We need 1,000 housings a year for the dirt filter in the supply hose of an air-driven lathe spindle. Measured from the face where the outlet stem's 12 mm shoulder seats, the stem enters 12 mm with an M10 x 0.5 thread; next to the shoulder its neck, 9.2 mm across and 1.5 mm long, carries a 9 x 1 O-ring, and its end presses a 7 x 1 O-ring on the rim (9.2 mm across, 1.5 mm thick) of a bronze filter thimble, 6.5 mm across and 10 mm long with its rim, closed end toward the hose. At the other end a braided polyurethane hose, 8 x 5 mm, pushes on by 15 mm and brings oiled air at up to 5 bar for a pipe of 3.2 mm bore; it may be tugged sideways with 50 N, coolant wets everything, and the housing is opened with spanners for cleaning.

Hose, thimble and stem lie on one axis, so the body is turned from aluminium 6061-T6, given a 14 mm hexagon and anodised against coolant.

Three sharp barbs of 6.3 mm stretch the 5 mm hose by 26%, and their square backs resist its pull. The shank between them is 5.4 mm with a 3.5 mm bore, wider than the pipe's. A tug at the tip acts 16 mm from the shank's root: 50 x 16 / 12.7 mm³ = 63 MPa, against a yield of about 275.

The chamber is 8 mm across. Round the thimble that leaves 17 mm² for air, where the bore has 9.6, and still a ledge under the 9.2 mm rim. The ledge lies 14.3 mm deep: 12 for the stem, 1.5 for the rim and 0.8 for the O-ring, which is squeezed 20%.

At the mouth, a 10.8 mm counterbore squeezes the other O-ring by 20% too. The hexagon leaves 1.6 mm of wall round it.

CAD program (CadQuery, mm):

```python
"""Filter body. z runs from the barbs' tip to the face where the stem's shoulder seats, at z = 44."""

from math import cos, radians
import cadquery as cq

EDGE = 0.2
FINE = 0.5
FILTER_AF = 14
FILTER_L = 28
FILTER_D, FILTER_FACE_D, FILTER_CHAMFER = 16.5, 13.5, 0.9
BARB_D = 6.3
BARB_L = 16
FILTER_BORE = 3.5
CHAMBER_D = 8
BARBS, BARB_PITCH, BARB_RAMP, BARB_LAND, NIPPLE_D, NIPPLE_TIP_D = 3, 4.5, 2.3, 0.2, 5.4, 4.8
FILTER_THREAD = 10
STEM_SEAL_D = 10.8
STEM_IN = 12
STEM_SEAL_W = 1.5
ELEMENT_RIM = 1.5
ELEMENT_SEAL_W = 0.8  # an O-ring seals the element and presses it on its ledge
FILTER_END = BARB_L + FILTER_L
STEM_Z = FILTER_END - STEM_IN
ELEMENT_Z = STEM_Z - ELEMENT_SEAL_W

# The corners (radius, z) of the turned contours
barbs = [point for k in range(BARBS) for point in (
    ((NIPPLE_D if k else NIPPLE_TIP_D) / 2, k * BARB_PITCH),
    (BARB_D / 2, k * BARB_PITCH + BARB_RAMP),
    (BARB_D / 2, k * BARB_PITCH + BARB_RAMP + BARB_LAND),
    (NIPPLE_D / 2, k * BARB_PITCH + BARB_RAMP + BARB_LAND))]
outside = [
    *barbs,
    (NIPPLE_D / 2, BARB_L),
    (FILTER_FACE_D / 2, BARB_L),
    (FILTER_D / 2, BARB_L + FILTER_CHAMFER),
    (FILTER_D / 2, FILTER_END - FILTER_CHAMFER),
    (FILTER_FACE_D / 2, FILTER_END),
]
inside = [
    (FILTER_BORE / 2 + EDGE, 0),
    (FILTER_BORE / 2, EDGE),
    (FILTER_BORE / 2, BARB_L + 3.2),
    (CHAMBER_D / 2, BARB_L + 4),
    (CHAMBER_D / 2, ELEMENT_Z - ELEMENT_RIM - EDGE),
    (CHAMBER_D / 2 + EDGE, ELEMENT_Z - ELEMENT_RIM),
    ((FILTER_THREAD - FINE) / 2, ELEMENT_Z - ELEMENT_RIM),
    ((FILTER_THREAD - FINE) / 2, ELEMENT_Z),
    (FILTER_THREAD / 2, ELEMENT_Z),
    (FILTER_THREAD / 2, FILTER_END - STEM_SEAL_W - EDGE),
    (FILTER_THREAD / 2 + EDGE, FILTER_END - STEM_SEAL_W),
    (STEM_SEAL_D / 2, FILTER_END - STEM_SEAL_W),
    (STEM_SEAL_D / 2, FILTER_END - EDGE),
    (STEM_SEAL_D / 2 + EDGE, FILTER_END),
]

hexagon = cq.Workplane("XY").polygon(6, FILTER_AF / cos(radians(30))).extrude(FILTER_END)

result = (
    cq.Workplane("XZ")
    .polyline(outside + inside[::-1])
    .close()
    .revolve(360, (0, 0, 0), (0, 1, 0))
    .intersect(hexagon)
)
```
